At the top of a banner stand's pole, this part holds up the rail from which the print hangs. The pole is a tube of 16 mm outside and 14.2 mm bore, with a 2 mm cross hole 15 mm below its end. From the tube's end and axis, the roof of the rail's downward-open groove lies 19.9 mm up and 16 mm ahead; the groove is 5.4 mm wide and 5.8 mm deep. The roof is 0.8 mm thick and has one 3 mm hole there, for centring the rail sideways. The load is 23 N straight down, and the rail must lift off by hand. An elastic cord of 3 mm runs up the pole and ends here in a 7 mm knot, which has to be put in from above. Indoor use, 20,000 pieces a year.

The load hangs 16 mm ahead of the axis, so the part is a plug with a bracket. A web 3 mm thick and 12 mm deep joins the collar to an upright blade, 8 x 3 mm, that enters the groove. At the collar's face the lever is about 8 mm: 23 x 8/72 = 2.6 MPa, which is little for moulded PA6. A 2.5 mm peg on the blade finds the rail's hole and centres it.

The collar rests on the tube's end, and a 14 mm spigot goes 25 mm down the bore. A spring pin through the cross hole keeps the tip from turning or pulling out.

The middle is cored from above. That evens the walls and makes a cup for the knot, with a 3.2 mm hole for the cord in its floor. The cross hole is drilled after moulding.

The part in FreeCAD (millimetres):

```python
"""Pole tip."""

from math import cos, radians, sin, tan
import FreeCAD as App
import Part
from FreeCAD import Vector

DRAFT, ROOT_R = 0.6, 0.6
WALL = 1.6  # of the mouldings
PLAY = 0.2  # of a running fit
SLACK = 0.5  # where a moulding meets an extruded, drawn or hammered face
FRONT_H = 45
FLOOR = 1.5
PAD_H = 12
ROLL_Y, ROLL_H = 30, 25.5
TUBE_D = 32
WEB = 2
CROSS_PIN_D = 2
BANNER_H = 2000
FILM = 0.15
LEAN = 1.5
LAYER, LEADER_HALVES = 0.25, 7  # at full height the leader lies three and a half times round the tube
LEADER_RADII = [TUBE_D / 2 + i * LAYER / 2 for i in reversed(range(LEADER_HALVES))]
WRAP_R = LEADER_RADII[0] + FILM
RAIL_H = 22
RAIL_FRONT, RAIL_BACK, RAIL_WALL, JAW_WALL = -10, 7, 0.8, 1
RAIL_DOWN = (FRONT_H - ROLL_H - (WRAP_R - RAIL_FRONT - JAW_WALL / 2) * sin(radians(LEAN))) / cos(radians(LEAN))  # its underside above the roller's axis
RAIL_UP = RAIL_DOWN + BANNER_H
POLE_D = 16
POLE_WALL = 0.9
POLE_Y = 68
SECTION_L = 680
RAKE = 0.5
POLE_BORE = POLE_D - 2 * POLE_WALL
LUG_FLANGE = 15.5
COLLAR_H = 12
HOOK_W, HOOK_T, PEG_HOLE = 8, 3, 3  # a peg on the hook centres the rail
CORD_D = 3
CUP_D = 10.8
CUP_L = 25
POLE_PIN_AT = 15  # a spring pin holds tip and cord anchor, this far from the tube's end
POLE_L = 3 * SECTION_L
POLE_FOOT = FLOOR + WEB + WALL + LUG_FLANGE / 2 * sin(radians(RAKE))
CASSETTE = App.Placement(Vector(0, 0, PAD_H), App.Rotation())
ROLLER = CASSETTE * App.Placement(Vector(0, ROLL_Y, ROLL_H), App.Rotation())
BANNER = ROLLER * App.Placement(Vector(0, 0, 0), App.Rotation(Vector(1, 0, 0), -LEAN))
RAIL = BANNER * App.Placement(Vector(0, -WRAP_R, RAIL_UP), App.Rotation())
POLE = CASSETTE * App.Placement(Vector(0, POLE_Y, POLE_FOOT), App.Rotation(Vector(1, 0, 0), -RAKE))
HOOK = RAIL * App.Placement(Vector(0, RAIL_BACK / 2, RAIL_H - RAIL_WALL), App.Rotation())


def post(d, start, end, at=(0, 0)):
    """A drafted boss or core along z, of diameter d at its start."""
    length = abs(end - start)
    return Part.makeCone(
        d / 2,
        d / 2 - length * tan(radians(DRAFT)),
        length,
        Vector(*at, start),
        Vector(0, 0, 1 if end > start else -1),
    )


def web_outline(reach, z):
    """The web's drafted section at height z."""
    inset = z * tan(radians(DRAFT))
    x, front, back = HOOK_T / 2 - inset, -reach + inset, -inset
    return Part.makePolygon([
        Vector(-x, front, z),
        Vector(x, front, z),
        Vector(x, back, z),
        Vector(-x, back, z),
        Vector(-x, front, z),
    ])


def hook_outline(reach, z):
    """The hook's drafted section at height z, with rounded corners."""
    corner_r = 1.4
    x, y = HOOK_W / 2 - corner_r, HOOK_T / 2 - corner_r
    r = corner_r - z * tan(radians(DRAFT))
    arcs = [
        Part.makeCircle(r, Vector(cx, cy - reach, z), Vector(0, 0, 1), 90 * i, 90 * (i + 1))
        for i, (cx, cy) in enumerate([(x, y), (-x, y), (-x, -y), (x, -y)])
    ]
    edges = []
    for arc, following in zip(arcs, arcs[1:] + arcs[:1]):
        edges += [arc, Part.makeLine(arc.Vertexes[-1].Point, following.Vertexes[0].Point)]
    return Part.Wire(edges)


def tip_moulding():
    _, hook_y, hook_z = (POLE.inverse() * HOOK).Base
    reach, rise = -hook_y, hook_z - POLE_L

    # a deep web carries the hook
    web = Part.makeLoft([web_outline(reach, z) for z in (0, COLLAR_H)], True, True)
    hook = Part.makeLoft([hook_outline(reach, z) for z in (0, rise)], True, True)
    peg = post(PEG_HOLE - SLACK, rise, rise + 1.5, (0, -reach))
    peg = peg.makeChamfer(0.4, [max(peg.Edges, key=lambda e: e.CenterOfMass.z)])
    cup = post(CUP_D, COLLAR_H, WALL - CUP_L)  # takes the cord's upper knot
    cup = cup.makeFillet(ROOT_R, [min(cup.Edges, key=lambda e: e.CenterOfMass.z)])
    cord_hole = Part.makeCylinder((CORD_D + PLAY) / 2, CUP_L, Vector(0, 0, -CUP_L))

    return (
        post(POLE_D, 0, COLLAR_H)
        .multiFuse([web, hook, peg, post(POLE_BORE - PLAY, 0, -CUP_L)])
        .removeSplitter()
        .cut(cup)
        .cut(cord_hole)
    )


piece = tip_moulding()
z = -POLE_PIN_AT

cross_pin = Part.makeCylinder(CROSS_PIN_D / 2, POLE_D + 1, Vector(0, -(POLE_D + 1) / 2, z), Vector(0, 1, 0))

result = piece.cut(cross_pin)
Part.show(result)
```
